A toggle latch on a cargo box's door pulls a wire loop against this part, on top of the box. Datum: top of the rail that carries it, z = 0, x forward.

- Two 3 mm rivets fix it at x = 56 and 69.
- Shut, the loop's cross wire is 2 mm thick, with its centre at x = 82.2, z = 2.2. The loop is 16 mm wide inside.
- It pulls forward with up to 30 N and down with up to 69 N, as its other end is held 27 mm lower and 11.8 mm further forward.
- The rail ends at x = 80, so the strip's front end overhangs it.
- Opening the latch must free the wire by hand, upward.
- The wire rubs here at each delivery, often in rain.
- 200 a year.

Rubbing would soon go through a coating, so the part is bare stainless 304, which needs none.

It is a strip 1.21 mm thick with its front end turned up to 6 mm. The bend's inside radius is 1.3 mm. The 2 mm wire lies in that curve, resting on the strip, so it finds the same place each time and lifts straight out when slack. A width of 12 mm leaves 2 mm to each side of the loop.

The load is small for this section. Bending is greatest where the rail ends, 2.2 mm behind the wire's centre: 69 N down on that lever, and 30 N forward, 1.6 mm above the strip's middle, make 200 N mm. That gives about 68 MPa, a third of the yield strength of 304. Two rivets in line with the pull keep it from turning. It is laser-cut, bent once and tumbled, so the wire and fingers meet no sharp edge.

The part in build123d (millimetres):

```python
"""Catch."""

from functools import cache
from build123d import *

SEAL_SET = 2.7
BOX_FRONT = 82
RIVET_HOLE = 3.1
DOOR_T = 1.5
DOOR_X = BOX_FRONT + SEAL_SET
DOOR_FACE = DOOR_X + DOOR_T
CATCH_RIVETS_X = (56, 69)
BRACKET_T = 1.21
BRACKET_BEND = 1.3
BAIL_HOOK = -4
CATCH_W, CATCH_FROM, CATCH_LIP = 12, 49, 6
CATCH_X = DOOR_FACE + BAIL_HOOK + BRACKET_BEND  # inside of the lip
SUB = Mode.SUBTRACT
FAR = 400  # longer than any cut


def through(points, d):
    with Locations(*points):
        Cylinder(d / 2, 3 * FAR, mode=SUB)


def bent_section(plane, thickness, radius, *middle):
    """Sheet along a line of right-angled corners, bent to that inside radius."""
    with BuildSketch(plane) as section:
        with BuildLine():
            FilletPolyline(*middle, radius=radius + thickness / 2)
        trace(line_width=thickness)
    return section.sketch


@cache
def make_catch():
    t = BRACKET_T
    with BuildPart() as catch:
        extrude(bent_section(Plane.XZ, t, BRACKET_BEND, (CATCH_FROM, t / 2), (CATCH_X + t / 2, t / 2), (CATCH_X + t / 2, CATCH_LIP)), amount=CATCH_W / 2, both=True)
        through([(x, 0) for x in CATCH_RIVETS_X], RIVET_HOLE)
    return catch.part


result = make_catch()
```
